This part hangs from a mixer's foot through the bench and takes the clamping pull. Depths are from its upper end.

- Upper end: it screws into a stainless plug and tightens against a shoulder at depth 0. The plug's M32 × 1.5 thread runs from 3 to 13 mm.
- Bench: top at 13.5 mm, up to 50 mm thick, with a 35 mm hole.
- Below the bench come 7 mm of washers, a 4 mm gap and a 10 mm nut with the same thread.
- Two water tubes with fittings pass through, within a 26.5 mm circle.
- Pull: 6 kN.
- It is tightened in the factory from its lower end, with the tubes already in place, and must not unscrew when the nut is removed.
- Total length at most 100 mm.
- 20,000 a year, in damp cupboards.

With the thickest bench, the nut ends at 13.5 + 50 + 7 + 4 + 10 = 84.5 mm. I thread the pipe for 85 mm, which leaves 0.5 mm to spare, and add a 5 mm plain nose, 90 mm in all. The thread's last 1 mm is chamfered, so the nut's lowest 0.5 mm lacks a full thread there; the other 9.5 mm is ample.

The 27 mm bore clears the fittings. Between it and the thread's root there is 142 mm² of metal, so 6 kN gives 42 MPa. Brass carries that easily, resists damp and does not gall in the stainless plug.

A spanner could not grip the thread without harm. Two slots across the nose, 5 mm wide and 3 mm deep, take a tubular key that passes round the water tubes. They end short of the thread, so the nut never meets a broken turn. The nose is 30 mm in diameter and guides the nut on. Thread locker keeps the pipe in the plug.

The pipe is turned from drawn tube and the slots are milled.

The model, in CadQuery:

```python
"""Mounting pipe."""

import cadquery as cq

EDGE = 0.3  # broken edges
PIPE_M, PIPE_BORE, PIPE_L, PIPE_LEAD = 32, 27, 90, 1
NOSE_D, NOSE_L, SLOT_W, SLOT_DEPTH = PIPE_M - 2 * PIPE_LEAD, 5, 5, 3  # a plain nose, slotted for the key that tightens the pipe

pipe = (
    cq.Workplane("XY")
    .circle(PIPE_M / 2)
    .extrude(-(PIPE_L - NOSE_L))
    .edges("%CIRCLE")
    .chamfer(PIPE_LEAD)
    .faces("<Z")
    .workplane()
    .circle(NOSE_D / 2)
    .extrude(NOSE_L)
    .faces(">Z")
    .workplane()
    .hole(PIPE_BORE)
    .edges("%CIRCLE")
    .edges(cq.selectors.RadiusNthSelector(0))
    .chamfer(EDGE)
)

slot = (
    cq.Workplane("XY", origin=(0, 0, -PIPE_L))
    .box(PIPE_M, SLOT_W, SLOT_DEPTH, centered=(True, True, False))
)

result = pipe.cut(slot)
```
